Every shutter in a sputter coater swings on an upright shaft that runs in a block. Something below the block has to keep the shaft from rising, and on half of the shafts it also has to carry the end stop.

Heights count down from the block's underside.
- Shaft: 7.88 mm across, solid for the first 19 mm, hollow below that.
- Where there is a stop, two 4 mm pins stand 9 mm down from the block, 14 mm from the shaft's axis. Something on the shaft must strike them.
- The drive gives up to 1 N m at the stop.
- The angle on the shaft is set at assembly.
- Vacuum, no lubricant.
- One design for both uses, 48 a year.

A plain ring with one radial M4 thread does both jobs. With a short set screw it only holds the shaft down. With a 16 mm one the screw's outer end stands 20 mm from the axis and becomes the peg that strikes the pins.

The ring is 19 mm across, so it clears the pins' inner edges at 12 mm radius by 2.5 mm and gives the screw 5.5 mm of thread. It is 12 mm high, with the thread at mid-height. Set 0.2 mm under the block, the peg lies 6.2 mm down, within the pins' 9 mm, and the ring ends on the solid part of the shaft.

At 1.5 N m the screw presses with about 1.9 kN. Friction on both sides of the shaft then holds 2 × 0.15 × 1,900 × 0.0039 = 2.2 N m, twice the drive's torque.

It is turned from 304 bar, reamed to 8 mm and parted off, with its outer edges chamfered.

CAD program (build123d, mm):

```python
"""Shaft collar. z counts up from its lower face, which lies 12.2 under the block."""

from build123d import *

JOURNAL_D = 8
RING_COLLAR = (19, 12)
X = Vector(1, 0, 0)
Z = Vector(0, 0, 1)
SINKING = (Align.CENTER, Align.CENTER, Align.MAX)


def at(x=0, y=0, z=0, way=Z):
    """A place whose own z points along way: out of the metal, for a hole."""
    return Plane((x, y, z), z_dir=way).location


def drill(places, d, depth):
    with Locations(*places):
        Cylinder(d / 2, depth, align=SINKING, mode=Mode.SUBTRACT)


def turn(*points, mode=Mode.ADD):
    """Revolves (radius, z) corners about z; a third number chamfers that corner."""
    outline = []
    for before, corner, after in zip(points[-1:] + points[:-1], points, points[1:] + points[:1]):
        here = Vector(*corner[:2])
        outline += [here + (Vector(*p[:2]) - here).normalized() * corner[2] for p in (before, after)] if corner[2:] else [here]
    with BuildSketch(Plane.XZ) as section:
        Polygon(*outline, align=None)
    revolve(section.sketch, Axis.Z, mode=mode)


d, high = RING_COLLAR
with BuildPart() as piece:
    turn((JOURNAL_D / 2, 0), (d / 2, 0, 0.5), (d / 2, high, 0.5), (JOURNAL_D / 2, high))
    drill([at(d / 2, 0, high / 2, X)], 4, d / 2)

result = piece.part
```
